The curved rear door of a library robot has a thin plastic skin, 242 mm in inner radius, and two upright 20 mm square steel tubes behind it; this part ties the tubes together and holds the skin to its curve just below the book slot, 855 mm above the floor. The tubes' centres lie on a 228 mm radius, 108.25° to each side of the robot's front, which puts them 433 mm apart, with one face square to the radius. With the door shut, a bin behind it reaches out to a radius of 208 mm and a book ramp hangs 19 mm above the 855 mm level. The door must stand a 100 N push at its middle, indoors; 60 a year.

A flat arc of 6 mm mild steel does both jobs: its ends are welded to the tubes, and its outer edge, cut to 242 mm, is a ready-made former to which the skin is bonded.

The inner edge is at 214 mm, which leaves 6 mm to the bin. That makes the arc 28 mm deep in the direction of the push. Taken as a beam between the tubes, 100 N × 433 / 4 gives 10.8 N m, and 6 × 28² / 6 = 784 mm³ brings that to 14 MPa. Lying flat, it also takes only 6 of the 19 mm under the ramp.

Each end is cut square to fit the inner side face of its tube, so the arc locates itself between the two in the welding jig. Laser cutting gives curve and ends in one pass, with no bending.

CAD program (CadQuery, mm):

```python
"""Door rib. Lies between the two upright tubes (stiles).

The origin is on the axis of the door's curve, level with the rib's underside, 855 above the floor. The robot's front is -x.
"""

import math
import cadquery as cq

SKIN = 3  # the door's plastic skin
DRUM_R = 245
RIB_T = 6
PIVOT_R = 228
PIVOT_AT = 108.25
DOOR_RIB_R = 214
STILE_W = 20


def sin(a):
    return math.sin(math.radians(a))


def cos(a):
    return math.cos(math.radians(a))


def spot(r, bearing):
    """x and y at a radius and a bearing."""
    return (-r * cos(bearing), -r * sin(bearing))


def sector(r0, r1, start, end):
    """A piece of a ring between two bearings."""
    middle = (start + end) / 2
    return (
        cq.Workplane("XY")
        .moveTo(*spot(r0, start))
        .threePointArc(spot(r0, middle), spot(r0, end))
        .lineTo(*spot(r1, end))
        .threePointArc(spot(r1, middle), spot(r1, start))
        .close()
    )


PIVOT = spot(PIVOT_R, -PIVOT_AT)
LOCK = spot(PIVOT_R, PIVOT_AT)

arc = sector(DOOR_RIB_R, DRUM_R - SKIN, PIVOT_AT, 360 - PIVOT_AT).extrude(RIB_T)
for at, a in ((PIVOT, -PIVOT_AT), (LOCK, PIVOT_AT)):
    stile = (
        cq.Workplane("XY")
        .rect(2 * STILE_W, STILE_W)
        .extrude(RIB_T)
        .rotate((0, 0, 0), (0, 0, 1), a)
        .translate((*at, 0))
    )
    arc = arc.cut(stile)

result = arc
```
